Under the rear brace of a spraying drone hangs a radar that measures the height above the crop. This part is the body of its housing.

- The radar is a block of 66 × 44 mm section with 6 mm corner radii, 141 mm long. It looks down through the housing's side.
- A cap closes each end. The caps are screwed to the radar's ends, so their inner faces stand 141 mm apart. Each takes the body in a round recess of 90.4 mm bore, 7.5 mm deep.
- A 4 mm cable leaves at the top, 25.5 mm from one end.
- It meets rain, spray, sun and knocks from stalks, at -10 to 50 °C. It carries no other load.
- 1,000 are needed a year.

The radar has to see through the wall, which rules out metal. A round plastic pipe already has the shape that the caps ask for, so I saw it from PVC pipe of 90 mm outside diameter and need no mould.

The wall is 2.5 mm, which leaves an 85 mm bore. Across its rounded corners the radar measures 75 mm, so it goes in with 5 mm to spare all round.

The length is 141 mm, the same as the radar's. The caps stop on the radar's ends, so their screws can't be counted on to clamp a sawn pipe: one that is 0.5 mm short has 0.5 mm of play. It can't come out of recesses 7.5 mm deep, but it can rattle and turn against its cable. I saw it to 141 mm, +0/-0.5 mm, so that it never holds the caps off the radar, and the sealant named below fixes it.

The only other operation is a 6 mm hole for the cable, drilled 25.5 mm from one end. It faces up when the pod hangs.

Put together dry, the housing would let water in: the hole leaves 1 mm open all round the cable, the recesses leave 0.2 mm round the pipe, and nothing says that the radar itself is sealed. So I bed both ends of the pipe in the caps with neutral-cure silicone, and fill the gap round the cable with the same. The caps' screws get it under their heads, since their holes go through the caps. It has to cure before the pod flies.

CAD program (build123d, mm):

```python
"""Pod tube. Its axis is z, with the origin at the middle of its length; +y is up when the pod hangs."""

import math
from collections import namedtuple
from build123d import *

POD_D = 90
POD_L = 146
POD_WALL = 2.5
PITCH = {3: 0.5, 4: 0.7, 5: 0.8, 6: 1, 8: 1.25, 10: 1.5}
RIGHT = (0, -1, 0)
CUT = Mode.SUBTRACT


def sin(a):
    return math.sin(math.radians(a))


def cos(a):
    return math.cos(math.radians(a))


def tan(a):
    return sin(a) / cos(a)


def facing(at, normal):
    return Location(Plane(tuple(at), z_dir=tuple(normal)))


def outline(points, plane=Plane.XY):
    """A closed sketch; a third number rounds that corner."""
    area = sum(a[0] * b[1] - a[1] * b[0] for a, b in zip(points, [*points[1:], points[0]]))
    with BuildSketch(plane) as sketch:
        Polygon(*[p[:2] for p in (points if area > 0 else points[::-1])], align=None)
        for x, y, r in (p for p in points if len(p) > 2):
            fillet(sketch.vertices().sort_by_distance((x, y, 0))[0], r)
    return sketch.sketch


def revolved(points):
    return Solid.revolve(outline(points, Plane.XZ).face(), 360, Axis.Z)


Bore = namedtuple("Bore", "at along d depth kind through sink fine", defaults=("drill", True, 0, 0))


def pitch_of(hole):
    return hole.fine or PITCH.get(hole.d, 0)


def drill(holes):
    """Cuts the holes. Threads are plain at their major diameter; a blind one is drilled three pitches deeper."""
    cutters = []
    for h in holes:
        r, deep, lead = h.d / 2, h.depth, 1.5
        side = [(r, -lead), (r, deep)] if not h.sink else [(h.sink / 2, -lead), (h.sink / 2, 0), (r, h.sink / 2 - r), (r, deep)]
        if h.kind == "tap" and not h.through:
            r, deep = r - pitch_of(h) / 2, deep + 3 * pitch_of(h)
            side += [(r, h.depth), (r, deep)]
        tip = 0 if h.through or h.kind == "flat" else r / tan(59)
        cutters.append(revolved([(0, -lead), *side, (0, deep + tip)]).moved(facing(h.at, h.along)))
    if cutters:
        add(cutters, mode=CUT)


POD_INSIDE = POD_L / 2 - POD_WALL
POD_WAY = Bore((0, POD_D / 2, -45), RIGHT, 6, POD_WALL + 1)  # silicone fills the gap round its 4 mm cable

with BuildPart() as tube:
    Cylinder(POD_D / 2, 2 * POD_INSIDE)
    Cylinder(POD_D / 2 - POD_WALL, 2 * POD_INSIDE, mode=CUT)
    drill([POD_WAY])

result = tube.part
```
